Please design the skeleton of a flapping wing's blade. Two identical ones are bonded face to face with adhesive into a stack 0.185 mm thick, so a robot takes eight and a year 160.

The blade hangs from a film hinge 14 mm long. With the origin on the hinge line at the root, x along the span and y up, the film must stay free down to y = -0.27; below that, this part grips it. A 0.002 mm skin covers one face. Its edge runs from the root through (0.25, -2.15), (3.5, -5.4), (8.8, -5.6) and (12.75, -3.3) to (13.85, -0.8), and needs support at those points.

Air presses with up to 13 mN, centred near (8.7, -3.3). Inertia of the whole blade about the hinge must stay below 10 mg mm², or it won't turn over in time at 400 beats a second.

Inertia grows with the square of the distance from the hinge, so the frame is a thin bar at the hinge with three narrow spars, and no bar along the trailing edge.

The three spars run parallel, at 45°, except for the root spar's steep first 2 mm. One sheet of carbon laminate, 0.08 mm thick with its adhesive, can then have its fibres along all three slopes. The bar has its fibres at an angle, but the hinge film supports it along its length.

The bar is 0.13 mm high, from y = -0.27 to -0.40. The two outer spars are 0.15 mm wide and start at x = 3.6 and 9.85. If the longer one took the whole 13 mN at its middle, 3.7 mm down, the stack would bear 0.048 / (0.15 × 0.185² / 6) = 56 MPa. The root spar tapers from 0.28 to 0.14 mm on its slope.

Spars meet the bar with 0.3 mm radii on one side and 0.08 mm on the other. A hook at the tip holds the skin's last corner. The part is cut by laser.

CAD program (build123d, mm):

```python
"""Spar frame."""

from math import sqrt
from build123d import *

SKIN = 0.08  # 70 um of carbon with its sheet adhesive
CORNER = 0.08  # the least inside radius that the laser leaves
SPAN = 14
HINGE_GAP = 0.54  # on this much open film the blade resonates just above the beat, and turns over just ahead of each reversal
SPAR_BAR, SPAR_WIDTH, SPAR_BLEND = -0.4, 0.15, 0.3
ROOT_SPAR = [(0.1, -1.8), (0.25, -2.15), (3.5, -5.4)]
ROOT_SPAR_INSIDE = [(3.6, -5.3), (0.45, -1.95), (0.3, -1), (0.3, SPAR_BAR)]
SPARS = [(3.6, 5.2), (9.85, 2.9)]  # start along the span, drop at 45 degrees
TIP_HOOK = (13.85, -0.8)
TRAILING_EDGE = [(6.6, -5.9), (10.9, -4.75), (13.5, -2)]
FROM_END = (Align.MIN, Align.CENTER)


def corners_at(sketch, *points):
    return [sketch.vertices().sort_by_distance(Vector(point))[0] for point in points]


def blade():
    """The outline of all that pitches."""
    ends = [ROOT_SPAR[-1], *((x + drop, SPAR_BAR - drop) for x, drop in SPARS), TIP_HOOK]
    with BuildSketch(mode=Mode.PRIVATE) as outline:
        with BuildLine():
            Polyline(TIP_HOOK, (SPAN, SPAR_BAR), (SPAN, -HINGE_GAP / 2), (0, -HINGE_GAP / 2), *ROOT_SPAR)
            for start, middle, end in zip(ends, TRAILING_EDGE, ends[1:]):
                ThreePointArc(start, middle, end)
        make_face()
    return outline.sketch


hook, across = (TIP_HOOK[0], SPAR_BAR), SPAR_WIDTH / sqrt(2)
with BuildPart() as frame:
    with BuildSketch() as outline:
        Polygon((0, -HINGE_GAP / 2), *ROOT_SPAR, *ROOT_SPAR_INSIDE, hook, TIP_HOOK, (SPAN, SPAR_BAR), (SPAN, -HINGE_GAP / 2), align=None)
        for x, drop in SPARS:
            with Locations(Location((x, SPAR_BAR), -45) * Pos(-SPAR_WIDTH / 2, 0)):
                Rectangle(drop * sqrt(2) + 2 * SPAR_WIDTH, SPAR_WIDTH, align=FROM_END)
        add(blade(), mode=Mode.INTERSECT)
        fillet(corners_at(outline, ROOT_SPAR_INSIDE[-1], hook, *((x - across, SPAR_BAR) for x, drop in SPARS)), SPAR_BLEND)
        fillet(corners_at(outline, *((x + across, SPAR_BAR) for x, drop in SPARS)), CORNER)
    extrude(amount=SKIN)

result = frame.part
```
